Mount for a depth camera that looks out through holes in a robot's front cover. The camera weighs 90 g and is 100 mm wide, 28 mm high and 25 mm deep. It has two M3 threads in its back, 45 mm apart and 6 mm deep.

Use the top of the tray and the plane of the camera's back as datums. The camera's middle is 44 mm above the tray. The tray has two M4 nuts pressed in from below, 60 mm apart and 15 mm behind that plane. A cross beam starts 26.5 mm behind it. In front of the plane, under the camera, a cable comes up through the tray, so keep clear of that.

The robot rolls over floor joints, and the view mustn't shake. Dry, 40 a year.

The nuts are behind the camera and the cable is in front, so an L with its foot pointing backward fits. I cut it from 2 mm DC01 sheet and bend it once; at 40 a year a tool of its own wouldn't pay.

The foot is 23 mm deep. That leaves 8 mm behind the screws' centres and stays 3.5 mm short of the beam. Its two 4.5 mm holes are 60 mm apart.

The upright is 58 mm high, which is level with the top of the camera, so the camera's back is supported over its full height. Two 3.4 mm holes at 44 mm take M3 x 6 screws, which go 4 mm into the camera.

Against shaking I make it 90 mm wide, nearly as wide as the camera. A 90 g load on a plate that short and wide needs no ribs. Zinc plating protects the cut edges.

CAD program (FreeCAD, mm):

```python
"""Camera bracket."""

import math
import FreeCAD as App
import Part
from FreeCAD import Vector

TRAY_Z = 207
PLATE_T = 3
LIGHT_T = 2
TRAY_TOP = TRAY_Z + PLATE_T
CLEAR = {3: 3.4, 4: 4.5, 5: 5.5, 6: 6.6, 8: 9}
CAMERA_Z = 254
CAMERA_HOLES = 45
CAMERA_BRACKET, CAMERA_FOOT_HOLES = (90, 23, 58), (60, 15)
SIDES = (1, -1)


def bent(x, foot, height, thickness):
    """The section of an L-shaped sheet at x; its inside radius is the thickness."""
    centre = 2 * thickness  # of both bend arcs, in y and z

    def point(y, z):
        return Vector(x, y, z)

    def line(a, b):
        return Part.LineSegment(point(*a), point(*b)).toShape()

    def bend(a, radius, b):
        middle = centre - radius * math.sqrt(0.5)
        return Part.Arc(point(*a), point(middle, middle), point(*b)).toShape()

    return Part.Face(Part.Wire([
        line((0, height), (0, centre)),
        bend((0, centre), 2 * thickness, (centre, 0)),
        line((centre, 0), (foot, 0)),
        line((foot, 0), (foot, thickness)),
        line((foot, thickness), (centre, thickness)),
        bend((centre, thickness), thickness, (thickness, centre)),
        line((thickness, centre), (thickness, height)),
        line((thickness, height), (0, height)),
    ]))


width, foot, height = CAMERA_BRACKET
bracket = bent(-width / 2, foot, height, LIGHT_T).extrude(Vector(width, 0, 0))

holes = []
for s in SIDES:
    holes.append(Part.makeCylinder(CLEAR[4] / 2, LIGHT_T + 2,
                                   Vector(s * CAMERA_FOOT_HOLES[0] / 2, CAMERA_FOOT_HOLES[1], -1)))
    holes.append(Part.makeCylinder(CLEAR[3] / 2, LIGHT_T + 2,
                                   Vector(s * CAMERA_HOLES / 2, -1, CAMERA_Z - TRAY_TOP), Vector(0, 1, 0)))

result = bracket.cut(holes)
Part.show(result)
```
